This housing joins a robot's elbow to its forearm; 400 a year, no hard tooling. x runs along the forearm's axis, z up; the elbow axis runs along y at x = 0, z = -120.

Elbow reducer: face y = -71, 130 mm body, sixteen M6 on 145 mm. Its motor: face y = -25, 95 mm pilot, four M8 on 115 mm. Forearm reducer: face x = 104, 66 mm pilot, twelve M6 on 80 mm, screwed from behind. An 86 mm gear turns behind it and a 74 mm one behind that, with 58 and 70 mm pinions at 70 mm radius, 120° and 65° from +y upwards. A motor plate closes this greased room at x = 52; a shroud meets x = 140.

A 30 mm round stop on the lower arm (124 mm from the elbow axis, y = -98 to -86.5) must allow 317°, its blind sector centred 35° above forward. It pushes with 8.2 kN. Peak elbow torque: 1,020 N m.

Two drives cross here at different heights, so the housing is a barrel for the elbow joint and a gear case for the forearm, joined by a neck. It's sand cast in A356-T6 with one core along the forearm, then machined from four sides.

The neck carries the whole forearm. It's about 80 mm across and 43 mm thick, so 1,020 N m gives roughly 22 MPa; the forearm's sideways offset adds to that, and the neck is to be tested. Its crotch is rounded to 14 mm and its web runs into the case with 8 mm radii, as cracks would start there. On the reducer's side, at y = -70, the web would meet the case and the lug in sharp corners. They lie so close together that one 8 mm radius round the lug's root fills them all; it ends 9 mm short of the stop. One sharp corner is left: the filled crotch, also at y = -70, meets the case's back at x = 56 along about 20 mm. It must get an 8 mm radius too before the pattern is made; the model below still lacks it. Facing the elbow reducer's seat cuts one more corner into the case, 87 mm from the elbow axis, which the pattern can't round: that cutter leaves a 6 mm radius, which still clears the reducer's 159 mm flange by 1.5 mm. Outside the flange the barrel's rim is cast 0.5 mm below the seat, so that the cutter's radius leaves no lip on it.

The gear room follows the gears, 4 mm clear of the large one and 3 mm of the pinions. An 18 mm wall in front, spot-faced to 16 mm under the screw heads, carries the forearm's reducer.

A lug beside the barrel meets the stop. It spans 29°, which with the 30 mm stop leaves 317°. It's hollowed from its face, with a rim that thickens from 8 to 19 mm towards the floor.

The part in CadQuery (millimetres):

```python
"""Elbow housing."""

import math
import cadquery as cq

FRONT, REAR, FAR, NEAR, UP = (1, 0, 0), (-1, 0, 0), (0, 1, 0), (0, -1, 0), (0, 0, 1)
THREAD_PITCH = {5: 0.8, 6: 1, 8: 1.25}
CLEARANCE = {6: 6.6}
COUNTERBORE = {6: 11, 8: 15}
STOCK = 3
DRAFT = 1.5
LEAD_IN = 0.5
SLOPE = math.tan(math.radians(DRAFT))
GAUGE_HOLE = (4, 7)  # each axis is zeroed by a gauge that enters a reamed hole in each of its two links
CENTRE = [(0, 0)]
ELBOW_RISE = 120

J3_FACE = -71
J3_BODY, J3_PILOT, J3_HUB, J3_MOTOR = 130, 24, 40, 46
MOTOR_PILOT, MOTOR_NOSE = 95, 4
MOTOR_FACE = J3_FACE + J3_MOTOR
INPUT_SEAL = (40, 55, 8)

CASE_ROWS = [(56, 116, 80, 22), (96, 116, 80, 40), (120, 106, 80, 56), (143, 80, 79, 48)]  # along, top, half width, far corners
CASE_REAR, CASE_FRONT, CASE_HALF = 52, 140, 80
PARTING, CASE_FLOOR, CASE_ROOM, CASE_SKIRT = -56, 88, 47, 146
PINION_ROOM = (32, 38)
J4_GRIP, J4_PILOT = 16, 66
J4_FACE = CASE_FLOOR + J4_GRIP

BARREL_D, BARREL_BACK, BARREL_BOSS_D = 172, -50, 134
WEB = [(20, -150), (66, -168), (132, -72), (132, -53), (4, -53)]
WEB_BACK = -27
NECK_CROTCH, NECK_HEEL, NECK_BLEND, NECK_SUNK = 14, 14, 8, 0.5
NECK_CUT = 6  # the radius that facing the reducer's seat leaves in the gear case

LUG_FACE, LUG_ROOT = -96, 94
LUG_FLANKS = ((20.5, 146), (49.5, 156))  # its flanks stop the elbow at both ends of its 317 degrees
LUG_TIP, LUG_RIM, LUG_FLOOR, LUG_CORNER = (137, -22), 9, -77, 7
LUG_FOOT, LUG_POCKET_CORNER = 19, 4  # the rim thickens to its foot on the pocket's floor
LUG_TOE = [(58, -102), (90, -102), (142, -74), (142, 0), (58, 0)]  # bounds the blend round the lug's root

PLATE = [(-78, 114), (-78, 8), (-36, -44), (20, -62), (78, -62), (78, 114)]
PLATE_CORNER = 20
PLATE_DOWELS, PLATE_DOWEL = [(-24, 106), (70, -42)], (5, 16)
PLATE_SPOTS = [(66, 12), (-70, 24), (0, 106), (-40, -52)]
COVER_SPOTS = [(46, 107.5), (-46, 107.5), (-20, -53), (-60, -53)]
SPUR_CENTRES = (84 + 56) / 2
J4_SIDE, J5_SIDE = 120, 65
ELBOW_BOSS = (24, 46)


def facing(way, x=0, y=0, z=0):
    """The plane through a point that looks along an axis."""
    return cq.Plane((x, y, z), FAR if way[0] else FRONT, way)


def polar(radius, angle, centre=(0, 0)):
    return centre[0] + radius * math.cos(math.radians(angle)), centre[1] + radius * math.sin(math.radians(angle))


def ring(circle, count, first=0):
    return [polar(circle / 2, first + 360 * k / count) for k in range(count)]


def outline(on, points, corner=0):
    sketch = cq.Sketch().face(cq.Wire.makePolygon(points, close=True))
    if corner:
        sketch = sketch.vertices().fillet(corner)
    return cq.Workplane(on).placeSketch(sketch)


def disc(on, d):
    return cq.Workplane(on).circle(d / 2)


def parted(x0, x1, y0, y1, parting, corner0, corner1):
    """A rounded section of a casting, widest at its parting line y = parting."""
    in0, in1 = (parting - y0) * SLOPE, (y1 - parting) * SLOPE
    points = [(x0 + in0, y0), (x1 - in0, y0), (x1, parting), (x1 - in1, y1), (x0 + in1, y1), (x0, parting)]
    return (
        cq.Sketch().face(cq.Wire.makePolygon(points, close=True))
        .vertices("<Y").fillet(corner0).reset()
        .vertices(">Y").fillet(corner1).reset()
    )


def boss(profile, high, edge=0, draft=DRAFT):
    """A drafted pad with a rounded top edge, as a solid to add or take away."""
    pad = profile.extrude(high, taper=draft)
    if edge:
        top = cq.selectors.DirectionMinMaxSelector(profile.plane.zDir, True)
        pad = pad.faces(top).edges().fillet(edge)
    return pad


def blend(body, piece, radius):
    """Joins two pieces and rounds the inside corner between them."""
    old = cq.Compound.makeCompound(body.edges().vals() + piece.edges().vals())

    def is_seam(edge):
        middle = cq.Vertex.makeVertex(*edge.positionAt(0.5).toTuple())
        return middle.distance(old) > 0.01

    return body.union(piece).edges().filter(is_seam).fillet(radius)


def clear(on, d, height, spots=CENTRE):
    """Clears what stands above the plane."""
    return cq.Workplane(on).pushPoints(spots).circle(d / 2).extrude(height)


def drill(on, d, depth, spots=CENTRE):
    return cq.Workplane(on).pushPoints(spots).circle(d / 2).extrude(-depth)


def seat(on, d, depth):
    """A bore with a lead-in."""
    lead_in = cq.Solid.makeCone(d / 2 + LEAD_IN, d / 2, LEAD_IN, on.origin, on.zDir * -1)
    return drill(on, d, depth).union(cq.Workplane(obj=lead_in))


def tap(on, size, engaged, spots=CENTRE):
    """Blind threads for screws that reach this far below the plane."""
    pitch = THREAD_PITCH[size]
    deep = engaged + 2 * pitch
    return drill(on, size, deep, spots).union(drill(on, size - pitch, deep + 2 * pitch, spots))


def lug_outline(inset=0):
    low, high = ([polar(r, angle, (0, -ELBOW_RISE)) for r in (LUG_ROOT, reach)] for angle, reach in LUG_FLANKS)
    tip = [] if inset else [LUG_TIP]
    wire = cq.Wire.makePolygon([*low, *tip, *high[::-1]], close=True)
    if inset:
        wire = wire.offset2D(-inset, "intersection")[0]
    return cq.Sketch().face(wire).vertices().fillet(LUG_POCKET_CORNER if inset else LUG_CORNER).reset()


def crotch_outline(on):
    """Fills the angle between the barrel and the gear case's back."""
    r, back = NECK_CROTCH, CASE_ROWS[0][0]
    x = back - r + NECK_SUNK
    z = math.sqrt((BARREL_D / 2 + r - NECK_SUNK) ** 2 - x ** 2) - ELBOW_RISE
    points = [(0, -ELBOW_RISE), (back + r, -ELBOW_RISE), (back + r, z), (x, z)]
    sketch = cq.Sketch().face(cq.Wire.makePolygon(points, close=True)).push([(x, z)]).circle(r, mode="s").reset()
    return cq.Workplane(on).placeSketch(sketch)


def far_web():
    """The web behind the parting, blended into a root that lies just inside the gear case."""
    on, high = facing(FAR, y=PARTING), WEB_BACK - PARTING
    back, low = CASE_ROWS[0][0], CASE_HALF - 3 * NECK_SUNK
    root = [
        (back, low / 2),
        (CASE_FRONT, low / 2),
        (CASE_FRONT, low - 2 * NECK_SUNK),
        (back + NECK_HEEL - NECK_SUNK, low),
        (back, low - NECK_HEEL + NECK_SUNK),
    ]
    web = boss(outline(on, [(x, -z) for x, z in WEB[::-1]], 10), high, 6)
    return blend(web, outline(on, root, NECK_BLEND).extrude(high + NECK_BLEND + 1), NECK_BLEND)


def stop_lug():
    """The lug, with its root blended into the web and the gear case from a floor that lies just inside the web."""
    on, low = facing(NEAR, y=PARTING), PARTING - 8
    floor = disc(on, 4 * LUG_TIP[0]).extrude(PARTING - J3_FACE - 1 - NECK_SUNK)
    lug = boss(cq.Workplane(facing(NEAR, y=low)).placeSketch(lug_outline()), low - LUG_FACE, 2)
    return blend(floor, lug, NECK_BLEND).intersect(outline(on, LUG_TOE).extrude(CASE_HALF, taper=DRAFT))


def elbow_skin():
    rows = [
        parted(-half, top, -half, half, PARTING, half + PARTING - 2, corner).moved(cq.Location((0, 0, -x)))
        for x, top, half, corner in CASE_ROWS
    ]
    skin = cq.Workplane(cq.Plane((0, 0, 0), UP, REAR)).placeSketch(*rows).loft(ruled=True)
    heel = cq.Plane((CASE_ROWS[0][0], PARTING, NECK_HEEL - CASE_HALF), normal=(1, -SLOPE, 1))
    skin = skin.cut(cq.Workplane(heel).rect(400, 400).extrude(-50))
    skin = skin.union(outline(facing(FRONT, CASE_REAR - STOCK), PLATE, PLATE_CORNER).extrude(8))

    near, far = (facing(way, 0, PARTING, -ELBOW_RISE) for way in (NEAR, FAR))
    # Only the reducer's seat has stock; the rim round it is cast just below the cutter
    for d, y in ((BARREL_D, J3_FACE + NECK_SUNK), (BARREL_D + 2 - 2 * NECK_CUT, J3_FACE - STOCK)):
        skin = skin.union(boss(disc(near, d), PARTING - y))
    skin = (
        skin
        .union(boss(disc(far, BARREL_D), BARREL_BACK - PARTING, 4))
        .union(boss(disc(far, BARREL_BOSS_D + 12), MOTOR_FACE + STOCK - PARTING, draft=10))
        .union(boss(outline(facing(NEAR, y=PARTING), WEB, 10), PARTING - J3_FACE - 1, 4))
        .union(far_web())
    )
    for y in (J3_FACE + 1, BARREL_BACK):
        skin = skin.union(crotch_outline(facing(NEAR, y=PARTING)).extrude(PARTING - y, taper=DRAFT))

    accessory = facing(FAR, 112, CASE_HALF - ELBOW_BOSS[1], 40)
    pocket = (
        cq.Workplane(facing(NEAR))
        .placeSketch(*[
            lug_outline(rim).moved(cq.Location((0, 0, -y)))
            for y, rim in ((LUG_FLOOR, LUG_FOOT), (LUG_FACE, LUG_RIM))
        ])
        .loft(ruled=True)
    )
    return skin.union(boss(disc(accessory, ELBOW_BOSS[0]), ELBOW_BOSS[1], 2)).union(stop_lug()).cut(pocket)


def gear_room():
    on, deep = facing(FRONT, CASE_REAR - STOCK), CASE_FLOOR - 2 - CASE_REAR + STOCK
    j4, j5 = (polar(SPUR_CENTRES, side) for side in (J4_SIDE, J5_SIDE))
    middle = ((j4[0] + j5[0]) / 2, (j4[1] + j5[1]) / 2)
    width = 2 * PINION_ROOM[0]
    slot = (
        cq.Workplane(on).pushPoints([middle])
        .slot2D(math.dist(j4, j5) + width, width, (J4_SIDE + J5_SIDE) / 2 - 90)
        .extrude(deep)
    )
    return (
        disc(on, 2 * CASE_ROOM).extrude(deep)
        .union(slot)
        .union(cq.Workplane(on).pushPoints([j5]).circle(PINION_ROOM[1]).extrude(deep))
        .edges("|X")
        .filter(lambda e: e.Center().z > 10 and abs(math.hypot(e.Center().y, e.Center().z) - CASE_ROOM) < 0.01)
        .fillet(15)
    )


def seat_face():
    """What facing the elbow reducer's seat takes away, with the cutter's rounded corner."""
    return boss(disc(facing(FAR, 0, LUG_FACE, -ELBOW_RISE), BARREL_D + 2), J3_FACE - LUG_FACE, NECK_CUT, 0)


housing = (
    elbow_skin()
    .cut(gear_room())
    .cut(seat_face())
    .cut(outline(facing(FRONT, CASE_REAR), PLATE, PLATE_CORNER).extrude(-STOCK))
)

# front
case_front, j4_mount = facing(FRONT, CASE_FRONT), facing(FRONT, J4_FACE)
j4_spots = ring(80, 12, 15)
housing = (
    housing
    .cut(clear(case_front, 4 * CASE_HALF, STOCK))
    .cut(drill(case_front, CASE_SKIRT, CASE_FRONT - J4_FACE))
    .cut(seat(j4_mount, J4_PILOT, J4_GRIP + 2))
    .cut(drill(j4_mount, CLEARANCE[6], J4_GRIP + 1, j4_spots))
)

# near: pilot bore, seal bore and threads for the case of the elbow's reducer; the motor's pilot is centred on the last bore
deep = J3_PILOT + 2
seal_end = deep + INPUT_SEAL[2] + 1
j3_mount = facing(NEAR, 0, J3_FACE, -ELBOW_RISE)
housing = (
    housing
    .cut(seat(j3_mount, J3_BODY, deep))
    .cut(seat(facing(NEAR, 0, J3_FACE + deep, -ELBOW_RISE), INPUT_SEAL[1], INPUT_SEAL[2] + 1))
    .cut(seat(facing(NEAR, 0, J3_FACE + seal_end, -ELBOW_RISE), J3_HUB + 6, J3_MOTOR - deep - INPUT_SEAL[2] + STOCK))
    .cut(tap(j3_mount, 6, 30 - 18, ring(145, 16)))
    .cut(tap(facing(NEAR, y=-CASE_HALF), 6, 16 - 5, [(68, 80)]))
)

# far: face, pilot and threads for a servomotor, then the grease ports and the accessory's boss
motor_mount = facing(FAR, 0, MOTOR_FACE, -ELBOW_RISE)
j3_plug = facing(FAR, 58, MOTOR_FACE, -ELBOW_RISE)
elbow_accessory = facing(FAR, 112, CASE_HALF - 2, 40)
housing = (
    housing
    .cut(clear(motor_mount, BARREL_BOSS_D + 2, STOCK + 1))
    .cut(seat(motor_mount, MOTOR_PILOT, MOTOR_NOSE + 1))
    .cut(tap(motor_mount, 8, 20 - 10, ring(115, 4, 45)))
    .cut(tap(j3_plug, 8, 10))
    .cut(drill(j3_plug, 6, 22))
    .cut(clear(elbow_accessory, COUNTERBORE[8], STOCK))
    .cut(tap(elbow_accessory, 8, 8))
)
for z in (-10, 61):  # grease inlet and outlet
    plug = facing(FAR, 72, CASE_HALF - 5, z)
    housing = (
        housing
        .cut(clear(plug, COUNTERBORE[8], 2 * STOCK))
        .cut(tap(plug, 8, 10))
        .cut(drill(plug, 6, 32))
    )

# rear
case_back = cq.Plane((CASE_REAR, 0, 0), NEAR, REAR)
housing = (
    housing
    .cut(clear(facing(REAR, CASE_FLOOR), COUNTERBORE[6], 2, j4_spots))
    .cut(drill(case_back, PLATE_DOWEL[0], PLATE_DOWEL[1] / 2 + 1, [(-y, z) for y, z in PLATE_DOWELS]))
)

# jig
shroud_spots = [polar(81, 90 * k + side * 39) for k in range(4) for side in (-1, 1)]
housing = (
    housing
    .cut(tap(case_front, 5, 50 - 42, shroud_spots))
    .cut(tap(case_back, 5, 16 - 4.5, PLATE_SPOTS))
    .cut(tap(case_back, 5, 25 - 16.8, COVER_SPOTS))
    .cut(drill(facing(REAR, -BARREL_D / 2, J3_FACE + 9, -ELBOW_RISE), *GAUGE_HOLE))
    .cut(drill(facing(FAR, 96, CASE_HALF), *GAUGE_HOLE))
)

result = housing
```
